Under the pan motor of a camera gimbal, five thin leads leave a hollow shaft and bend backwards into the arm that carries the camera. The bend is exposed and must be covered.

Datum: the motor's face, on its vertical axis.
- The arm begins as a disc, 22 mm across, whose underside is 7.5 mm down. The leads come through a 7 mm bore in its middle.
- From 9 mm behind the axis the arm goes on as a bar, 14 mm wide, with its underside 16.5 mm down. The leads enter a 6.5 mm bore in its end, centred 11 mm down.
- An M2 thread in the disc is 7.7 mm in front of the axis.
- The cover should continue the bar's shape, and come off without disturbing the leads.
- 120 a year, outdoors.

This is a small hollow cover with no load, at 120 a year, so it is sintered in PA12 with its open side up.

It continues the bar: 14 mm wide, with its underside 16.5 mm down, and rounded at the front to end at the disc's edge. A 0.2 mm gap to the bar allows for the sintered surface. The walls are 1.2 mm, which leaves a channel 11.6 mm wide. The channel is open upward and to the rear, so the leads can bend freely from one bore to the other and the cap drops away from below.

In front of the channel the cap stays solid. One M2 screw passes through there, with its head sunk 2.2 mm. The flat top against the disc and the bar's end behind keep the cap from turning far on that single screw.

The model, in FreeCAD:

```python
"""Pan arm cap. Hides the leads' bend under the pan rotor."""

import FreeCAD as App
import Part
from FreeCAD import Vector

CLEAR = {2: 2.4, 2.5: 2.9, 3: 3.4, 4: 4.5}
ARM_HALF = 7
ARM_LOW = -16.5
ARM_BAR = 9
DISC_D = 22
DISC_T = 7.5
COVER_WALL = 1.2
ARM_CAP_SCREW = (0, -7.7)


def block(x0, x1, y0, y1, z0, z1, r):
    """A box with its two upright edges at y0 rounded by r."""
    box = Part.makeBox(x1 - x0, y1 - y0, z1 - z0, Vector(x0, y0, z0))
    edges = [e for e in box.Edges
             if abs(e.CenterOfMass.y - y0) < 1e-3 and abs(e.CenterOfMass.z - (z0 + z1) / 2) < 1e-3]
    return box.makeFillet(r, edges)


def bore(place, d, z0, z1):
    return Part.makeCylinder(d / 2, z1 - z0, Vector(place[0], place[1], z0))


end, inside = ARM_BAR - 0.2, ARM_HALF - COVER_WALL
cap = block(-ARM_HALF, ARM_HALF, -DISC_D / 2, end, ARM_LOW, -DISC_T, ARM_HALF - 0.2)
cap = cap.cut(block(-inside, inside, -4.5, ARM_BAR + 2, ARM_LOW + COVER_WALL, 0, 1.5))
cap = cap.cut(bore(ARM_CAP_SCREW, CLEAR[2], ARM_LOW, 0))
cap = cap.cut(bore(ARM_CAP_SCREW, 4.2, ARM_LOW, ARM_LOW + 2.2))

result = cap.removeSplitter()
Part.show(result)
```
